- Vacuum housing of a thermocouple feedthrough. It joins a bolted flange to a ceramic seal and supports the guard round the cable sockets.
- Datum: its inner end, at the bottom of an 18.1 mm flange seat 4.5 mm deep.
- Flange screws: six M4 on a 27 mm circle, with 7 mm heads, 20 mm long overall. They are slipped in from the side, behind the flange.
- Seal: a Kovar sleeve of 17 mm outside and 0.5 mm wall, starting at 37.5 mm. It is laser welded close to a braze, which must stay cool.
- Pins and their ceramic tubes, 12.3 mm across, pass along the axis.
- Guard: 26 mm bore, held by three M3 set screws pressing inward at 32.6 mm.
- Load: a cable tugs sideways with 10 N, 75 mm outward from the flange's back.
- 1e-10 mbar inside, air outside; bake at 250 °C; 200 a year.

Screws, guard and seal each need a different diameter, so the body is turned from 316L bar with a straight 16 mm bore.

Next to the flange it is 18 mm across. The screw heads reach in to 20 mm diameter, so they pass it by 1 mm. This neck runs for 23.5 mm, and the cone after it leaves just enough length for a 20 mm screw to come in sideways. The 1 mm wall is enough: 10 × 75 = 750 N·mm on a section modulus of 215 mm³ is 3.5 MPa.

The cone opens to a 25.4 mm head, 8.5 mm long, which fits the guard with 0.3 mm all round. The set screws press near its middle, over 4.7 mm of steel.

At the outer end, a lip 18.5 mm across has a 17.1 mm seat, 0.5 mm deep, for the sleeve. Its wall there is 0.7 mm, close to the sleeve's 0.5 mm, so both edges melt with little heat and the braze is spared.

The model, in CadQuery:

```python
"""Sensor body."""

import cadquery as cq

BODY_D = 18
BODY_BORE = 16
BODY_NECK_L = 23.5
TC_BODY_L = 38
WELD_LIP_D = 18.5
WELD_LIP_L = 1.5
SEAL_SEAT_D = 17.1
SEAL_SEAT = 0.5
TC_CONE_D, TC_CONE_L = 25.4, 4.5


def turned(profile):
    """A solid of revolution from (radius, z) corners."""
    return cq.Workplane("XZ").polyline(profile).close().revolve(360, (0, 0, 0), (0, 1, 0))


def body_outside(flare, length):
    """Neck, flare and weld lip of a feedthrough body, from its flange outward."""
    return [(BODY_D / 2, 0), (BODY_D / 2, BODY_NECK_L), *[(d / 2, BODY_NECK_L + z) for d, z in flare],
            (flare[-1][0] / 2, length - WELD_LIP_L), (WELD_LIP_D / 2, length - WELD_LIP_L), (WELD_LIP_D / 2, length)]


outside = body_outside([(TC_CONE_D, TC_CONE_L)], TC_BODY_L)

result = (
    turned([(BODY_BORE / 2, 0), *outside, (BODY_BORE / 2, TC_BODY_L)])
    .faces(">Z")
    .workplane(origin=(0, 0, TC_BODY_L))
    .hole(SEAL_SEAT_D, SEAL_SEAT)
)
```
